We need the lengthwise member of a vehicle's base frame, one on each side. Measure from its mid-length and from the underside of the 5 mm plate that is welded along its top.

Two cross members, 80 mm wide, carry its ends; their centres lie 700 mm either side of the middle. A 50 mm post stands on the plate above mid-length and brings down as much as 6.0 kN. Further members butt against both flanks at ±250 mm. Under mid-length a drive motor rises with its suspension to 69 mm below the plate, and must never touch. The finished frame is oven-coated, so no closed space may trap gas. 80 a year.

A post load at mid-span makes this a plain bending case: 6.0 kN x 1400 / 4 = 2.1 kN m.

The motor leaves 69 mm of height, so an 80 x 50 box has to lie flat; upright it would be 80 deep. Flat, it keeps 19 mm clear of the motor, and its 80 mm width gives the 50 mm post a seat with room to weld. With a 4 mm wall the section modulus is about 14 cm³, so the stress is 150 MPa in S355, without counting the plate's help.

It is sawn square from stock hollow section to 1320 mm, which fits between the flanks of the cross members. The only other work is a 6.5 mm hole in the underside at mid-length. It vents the box once both ends are welded shut, and the stress above allows for it.

The part in OpenSCAD (millimetres):

```openscad
// Long beam.

$fn = 96;

BEAM_W = 80;
BEAM_H = 50;
BEAM_WALL = 4;
BEAM_R = 8;
VENT_HOLE = 6.5;
CASTER_X = 700;
BEAM_LENGTH = 2 * CASTER_X - BEAM_W;
eps = 0.01;

module rounded_rectangle(w, h, r) {
    offset(r = r)
        square([w - 2 * r, h - 2 * r], center = true);
}

module box_section(w, h, wall, r) {
    difference() {
        rounded_rectangle(w, h, r);
        rounded_rectangle(w - 2 * wall, h - 2 * wall, r - wall);
    }
}

// Lies along z about its middle, flat side along x; y is up, and the plate's underside is y = 25. A hole vents it.
module long_beam() {
    difference() {
        linear_extrude(height = BEAM_LENGTH, center = true)
            box_section(BEAM_W, BEAM_H, BEAM_WALL, BEAM_R);
        translate([0, -BEAM_H / 2 - eps, 0])
            rotate([-90, 0, 0])
                cylinder(d = VENT_HOLE, h = BEAM_WALL + 1 + eps);
    }
}

long_beam();
```
